A robot's hub motor has a fixed axle that must not turn in its beam. This part presses the axle up into the beam from below, and comes off when the motor is changed.

Datum: the axle's centre, y along the beam, x along the axle; mm.

- Axle: 16 mm, with flats 12 apart, lying level; the lower flat is at z = -6.
- Beam: 32 wide, with a pocket 50 long whose roof is at z = -5.5, and M6 threads in it at x ±8, y ±16.
- Screws: tightened to 4 N m, about 3.3 kN each.
- Motor torque: 25.5 N m at peak, either way.
- It passes through a base opening 54 x 52.
- Dry indoor use; 400 a year.

The clamp load, not the wheel's weight, sizes this piece. Four screws press with 13.3 kN on a flat 10.6 mm wide. The two flats resist 13.3 x 10.6 / 3 = 47 N m before an edge lifts, against 25.5 N m from the motor.

The cap bends between its screws. Each side's 6.65 kN gives about 89 N m at the middle, and a section of 32 x 10 mm then carries 166 MPa. 6061-T6 yields at about 240, so 10 mm is enough.

It is milled from flat bar as a plain plate, 32 x 48 mm, with 3 mm corners and four 6.6 mm holes. That leaves 1 mm at each end of the pocket. Its flat top meets the axle 0.5 mm before it would reach the pocket's roof, so all of the clamp goes into the axle. Having no top or bottom, it can't be fitted wrongly.

The model, in build123d:

```python
"""Axle cap. z = 0 is its underside, 16 below the axle's centre."""

from build123d import *

CLEAR = {3: 3.4, 4: 4.5, 5: 5.5, 6: 6.6, 8: 9}  # ISO 273 medium


def four(x, y, cx=0, cy=0):
    return [(cx + i * x, cy + j * y) for j in (-1, 1) for i in (-1, 1)]


CARRIER_W = 32
CAP_L = 48
CAP_T = 10
CAP_R = 3
CAP_SCREWS = four(8, 16)


def circles(points, d, mode=Mode.SUBTRACT):
    """Circles in the open sketch."""
    with Locations(*points):
        Circle(d / 2, mode=mode)


with BuildPart() as piece:
    with BuildSketch():
        RectangleRounded(CARRIER_W, CAP_L, CAP_R)
        circles(CAP_SCREWS, CLEAR[6])
    extrude(amount=CAP_T)

result = piece.part
```
